Inside the hollow root of a drone's folding arm, half of a power connector must stand firm while its mate is pushed in and pulled out with about 30 N along the arm. The root has a 32 mm bore with a flat floor 10.6 mm wide and 2.4 mm thick; measured from a 3.4 mm screw hole in that floor, the root ends 19 mm outboard, and the connector half, 15.5 mm wide and 8.4 mm high, starts 4 mm outboard with its underside 8.1 mm above the floor. It works in damp air at up to 40 °C, and 6,000 are wanted a year.

A small bracket with a trough, a boss and a foot does this in one piece, so it is moulded in PA6-GF30, parted under the trough.

The trough is 16.3 mm wide, which leaves 0.4 mm a side for epoxy, and its 6 mm rims hold the connector against sideways pull. It is open at both ends for leads and mating half. The 7 mm boss rises 0.5 mm behind the connector as its stop, with epoxy between, so the push doesn't rest on glue alone.

The boss also takes the screw. A 2.9 × 9.5 mm screw through the root's wall leaves 7 mm of thread. A push of 30 N, 12 mm above the floor, tips the seat about the boss's rear edge, 3.4 mm from the screw: about 110 N, little for that thread.

A single screw would let the seat turn, so a thin rib runs forward to a foot 9.4 mm wide at the floor, which the flanks of the 10.6 mm flat hold straight.

The model, in build123d:

```python
"""Plug seat. From its screw, on the flat in the root's bore, whose flanks keep its foot from turning. The plug's inner half lies in its trough, up to the boss."""

import math
from build123d import *

DRAFT = 1
ARM_PLUG = (32, 15.5, 8.4)
SPACER, SPACER_PLAY = (24, 8, 30), 0.2  # a block further in, between the bore's floor and the flat opposite; its height and play give the distance between the two
HINGE_PLUG_Z = -7
SEAT_BOSS_D = 7
SEAT_PILOT = 2.5
SEAT_X, SEAT_WALL, SEAT_RIM, SEAT_STOP_H, SEAT_FOOT_W, SEAT_PLAY, SEAT_FILLET = (-5, 18), 2, 6, 2, 9.6, 0.8, 0.5
ROOT_INSIDE = (SPACER[2] + SPACER_PLAY) / 2
ADD = Mode.ADD
CUT = Mode.SUBTRACT
UP = (0, 0, 1)
DOWN = (0, 0, -1)
OUT = (1, 0, 0)
ON_FLOOR = (Align.CENTER, Align.CENTER, Align.MIN)


def level(z, way=1):
    """A sketch plane at height z that extrudes up (1) or down (-1), where the sketch's y runs the other way."""
    return Plane((0, 0, z), x_dir=OUT, z_dir=(0, 0, way))


def outline(plane, points):
    """A closed outline; a third number rounds that corner."""
    with BuildSketch(plane) as sketch:
        Polygon(*[point[:2] for point in points], align=None)
        for u, v, *radius in points:
            if radius:
                fillet(sketch.vertices().sort_by_distance((u, v, 0))[0], radius[0])
    return sketch.sketch


def rectangle(plane, at, size, r=0):
    with BuildSketch(plane) as sketch:
        with Locations(at):
            RectangleRounded(*size, r) if r else Rectangle(*size)
    return sketch.sketch


def pad(plane, at, size, height, r=0, draft=0, mode=ADD):
    add(extrude(rectangle(plane, at, size, r), height, taper=draft, mode=Mode.PRIVATE), mode=mode)


def peg(at, way, d, length, draft=0, mode=ADD):
    """A round boss from a point along a direction, narrowing by its draft."""
    with Locations(Plane(at, z_dir=way).location):
        if draft:
            Cone(d / 2, d / 2 - length * math.tan(math.radians(draft)), length, align=ON_FLOOR, mode=mode)
        else:
            Cylinder(d / 2, length, align=ON_FLOOR, mode=mode)


def hole(at, way, d, depth, draft=0):
    peg(at, way, d, depth, draft, CUT)


SEAT_FLOOR, SEAT_W = ROOT_INSIDE + HINGE_PLUG_Z, ARM_PLUG[1] + SEAT_PLAY
SEAT_PARTING = SEAT_FLOOR - SEAT_WALL

(back, front), half = SEAT_X, SEAT_WALL / 2
toe = front - half
foot = [(0, half), (toe - SEAT_WALL, half, half), (toe - SEAT_WALL, SEAT_FOOT_W / 2), (toe, SEAT_FOOT_W / 2)]
with BuildPart() as seat:
    pad(level(SEAT_PARTING), ((back + front) / 2, 0), (front - back, SEAT_W + 2 * SEAT_WALL), SEAT_WALL + SEAT_RIM, draft=DRAFT)
    pad(level(SEAT_FLOOR), (0, 0), (2 * front, SEAT_W), SEAT_RIM, draft=-DRAFT, mode=CUT)
    fillet([edge for edge in seat.edges().filter_by(Axis.X) if abs(edge.center().Z - SEAT_FLOOR) < 0.01], SEAT_FILLET)
    peg((0, 0, SEAT_FLOOR), UP, SEAT_BOSS_D, SEAT_STOP_H, DRAFT)
    extrude(outline(level(SEAT_PARTING, -1), [(x, -y, *r) for x, y, *r in foot] + foot[::-1]), SEAT_PARTING, taper=DRAFT)
    peg((0, 0, SEAT_PARTING), DOWN, SEAT_BOSS_D, SEAT_PARTING, DRAFT)
    fillet([edge for face in seat.faces().filter_by(Plane.XY) for wire in face.inner_wires() for edge in wire.edges()], SEAT_FILLET)
    hole((0, 0, 0), UP, SEAT_PILOT, SEAT_FLOOR + SEAT_STOP_H, 0.6)

result = seat.part
```
